Bearings for the drone's leg retracts. Each pivot has a 6 mm hardened, ground pin (5.96 mm) through two aluminium cheeks, each 4.76 mm thick with an 8 mm hole. The cheeks' inner faces are 47.63 mm apart. Between them swings a part 45.6 mm wide, which must neither rub on the cheeks nor rattle sideways. Outside, the leg pin's head and its clip turn close to the cheeks and must not wear their anodising.

The leg turns 70° and its crank 188° in about four seconds, twice a flight. The worst load is a 3 g landing on one end of the skid: 2.5 kN on one bearing, standing still. River water and grit get in, and nobody will grease it. Four bearings a side, 960 a year.

Slow, rare swings under a high standing load suit a plain bearing; balls would dent. Phosphor bronze runs on hardened steel with little care and stands water. The part is round and small, so it is turned from bar.

The bore is 6 mm and 5.9 mm long with the flange, so the landing presses it with 2,500 / (6 x 5.9) = 71 MPa, acceptable for bronze at rest. The shank is 8.03 mm for a press fit in the 8 mm hole, with a chamfer to start it.

A 10 mm flange, 0.9 mm thick, sits inside each cheek. Two of them leave 47.63 - 1.8 = 45.83 mm for the 45.6 mm part: 0.23 mm of play in all. The shank is 5 mm long and stands 0.24 mm proud outside, so the pin's head and clip rub on bronze, not on the cheek.

The part in build123d (millimetres):

```python
"""Bush."""

from build123d import *

PRESS = 0.03
PIN_D, BUSH_D, BUSH_LENGTH, BUSH_FLANGE = 6, 8, 5, 0.9


def revolved(profile, axis=Axis.Z, mode=Mode.ADD):
    """A closed profile of (diameter, place along the axis), turned about X or Z."""
    with BuildSketch(Plane.XZ, mode=Mode.PRIVATE) as section:
        Polygon(*[(d / 2, s) if axis == Axis.Z else (s, d / 2) for d, s in profile], align=None)
    revolve(section.sketch, axis, mode=mode)


d = BUSH_D + PRESS
with BuildPart() as piece:
    revolved([(PIN_D, -BUSH_FLANGE), (10, -BUSH_FLANGE), (10, 0), (d, 0), (d, BUSH_LENGTH - 0.5), (d - 0.6, BUSH_LENGTH), (PIN_D, BUSH_LENGTH)])

result = piece.part
```
